- Task: pass force from a cross pin to the forked arm of a gripper finger, and stop the pin's rod from twisting between two such arms.
- Datum: the flat of the rod's tongue, measured outward along the pin.
- Pin: hardened, 3 mm, standing out 3.25 mm.
- Arm: from 0.71 to 3.71 mm, hardened, with a fork 5 mm wide and prongs 3.5 mm high.
- Housing wall: at 3.74 mm.
- Load 98 N, at worst 195 N, both ways. The arm rocks 20° and slides 0.5 mm each stroke, 150 cycles a minute, greased.
- No room for a clip or screw on the pin.
- Quantity: 4,000 a year.

Two jobs share one turned piece. The tread, 4.95 mm across, rolls in the 5 mm fork. The collar, 8 mm across and 0.66 mm thick, sits between tongue and arm. It leaves only 0.05 mm there in all, so the rod can hardly twist. It overlaps each prong by 1.5 mm.

Nothing fastens the roller. At 3.6 mm long it is trapped between the tongue and the housing wall, with about 0.1 mm to spare.

The bore is 3.03 mm, which leaves a wall of 0.96 mm under the tread. Contact pressure on the fork is about 770 MPa at 98 N and 1,090 at 195 N, so the material is 100Cr6, hardened. Tread, bore and both collar faces are ground, because these are the surfaces that set the play. No grinding wheel can leave a sharp corner between tread and collar: the fork's square edge, with 0.05 mm of play, would ride on the radius instead of lying flat on the tread. So a round undercut, 0.2 mm in radius and centred on that corner, cuts into both surfaces and clears a wheel's edge rounded by up to 0.2 mm. In the tread alone, it would leave part of the wheel's radius on the collar. At its deepest it leaves 0.76 mm of wall and 0.46 mm of collar, which is enough, as the collar is only squeezed between tongue and arm. The collar still bears on 1.3 of the 1.5 mm by which it overlaps each prong. The outer edge has a 0.3 mm chamfer.

The model, in build123d:

```python
"""Roller."""

from build123d import *

EDGE = 0.3  # broken edges and small lead-ins
SLOT_W = 12
FINGER_W = SLOT_W - 0.08
ARM_T = 3
FORK_W = 5
TONGUE_T = 4.5
NEEDLE_D = 3
ROLLER_BORE = NEEDLE_D + 0.03
ROLLER_D, ROLLER_W = FORK_W - 0.05, 3.6
COLLAR_D, COLLAR_PLAY = 8, 0.05  # a ground collar fills the gap between tongue and arm, and keeps the rod from twisting
COLLAR_T = (FINGER_W - TONGUE_T) / 2 - ARM_T - COLLAR_PLAY
UNDERCUT_R = 0.2  # round, centred on the corner of tread and collar; it clears the grinding wheel's edge
ON_BASE = (Align.CENTER, Align.CENTER, Align.MIN)

with BuildPart() as roller:
    Cylinder(ROLLER_D / 2, ROLLER_W, align=ON_BASE)
    chamfer(roller.edges().filter_by(GeomType.CIRCLE).sort_by(Axis.Z)[-1], EDGE)
    Cylinder(COLLAR_D / 2, COLLAR_T, align=ON_BASE)
    with Locations((0, 0, COLLAR_T)):
        Torus(ROLLER_D / 2, UNDERCUT_R, mode=Mode.SUBTRACT)
    Hole(ROLLER_BORE / 2)

result = roller.part
```
